Yearly need: 3,200 hubs for the driven wheels of a robot that rolls on solar-module frames.
- Two hubs sit side by side on each shaft end and fill 62 mm between a Ø20 shoulder and a Ø26 collar.
- The shaft is Ø14.96. One 5 x 5 key, 56 long with round ends, lies centred under the pair and stands 2 mm out of the shaft.
- Each hub carries a rubber tread, Ø90 outside, 30 wide and 16 thick, bonded on. It must not creep sideways or peel.
- The module's edge is narrow, so either hub of a pair may carry the whole 88 N. Take 13 N m of drive torque on one hub.
- Wet and dusty outdoor use. The robot is lifted by hand, so mass counts.

Round, keyed and light: I turn it from 6061-T6 bar and broach the keyway.

The rim is Ø58, which leaves 16 mm of rubber under a Ø90 tread, and 31 mm wide, half the space for the pair. Two grooves, 4 wide and 1.5 deep, lock the tread sideways in addition to the bond. The rim is 4 mm thick, and 2.5 mm under the grooves.

Metal is taken out from both faces, leaving a 5 mm web between rim and boss. The boss is Ø26, to match the collar, and 14 mm long. The deep hollows of a pair face each other, so both bosses lie at the outer ends, where shoulder and collar bear.

The key reaches 11 mm into each boss, 8.5 of it straight. At 13 N m it pushes with 13,000 / 7.5 = 1,730 N on 2 x 8.5 mm, or 102 MPa, which the alloy takes.

CAD program (CadQuery, mm):

```python
"""Wheel hub."""

import cadquery as cq

EDGE = 0.5  # lead-in on bores and shaft ends
BEARING_6002 = (15, 20.4, 26.6, 32, 9)
SHAFT_D = BEARING_6002[0]
KEY = 5
HUB_KEYWAY = 2.3
HUB_D = 58
HUB_W = 31
HUB_HOLLOW = 50
HUB_WEB = 14
HUB_BOSS, HUB_DISH = 26, 9
RIM_GROOVES, RIM_GROOVE_W, RIM_GROOVE_D = (8, HUB_W - 8), 4, 55  # the tyre is keyed into these and into a knurl on the rim, which is not drawn


def half_section(points):
    """The half section of a turned piece, from (diameter, z) corners."""
    return cq.Workplane("XZ").polyline([(d / 2, z) for d, z in points]).close()


def hub_keyway(length):
    return cq.Workplane("XY").box(SHAFT_D / 2 + HUB_KEYWAY, KEY, length, centered=(False, True, False))


def rim_grooves():
    half = RIM_GROOVE_W / 2
    return [corner for z in RIM_GROOVES for corner in ((HUB_D, z - half), (RIM_GROOVE_D, z - half), (RIM_GROOVE_D, z + half), (HUB_D, z + half))]


def hub_rim():
    return [(HUB_D - 2 * EDGE, 0), (HUB_D, EDGE)] + rim_grooves() + [(HUB_D, HUB_W - EDGE), (HUB_D - 2 * EDGE, HUB_W)]


def hub_dish(boss, z, depth):
    """The sunk ring between a hub's boss and its rim."""
    return cq.Workplane("XY").workplane(offset=z).circle(HUB_HOLLOW / 2).circle(boss / 2).extrude(depth)


def wheel_hub_corners():
    """The hollow sides of a twin wheel face each other."""
    return ([(SHAFT_D + 2 * EDGE, 0)] + hub_rim() + [(HUB_HOLLOW + 2 * EDGE, HUB_W), (HUB_HOLLOW, HUB_W - EDGE), (HUB_HOLLOW, HUB_WEB),
                                                    (SHAFT_D + 2 * EDGE, HUB_WEB), (SHAFT_D, HUB_WEB - EDGE), (SHAFT_D, EDGE)])


result = (
    half_section(wheel_hub_corners())
    .revolve(360, (0, 0, 0), (0, 1, 0))
    .cut(hub_dish(HUB_BOSS, 0, HUB_DISH))
    .cut(hub_keyway(HUB_W))
)
```
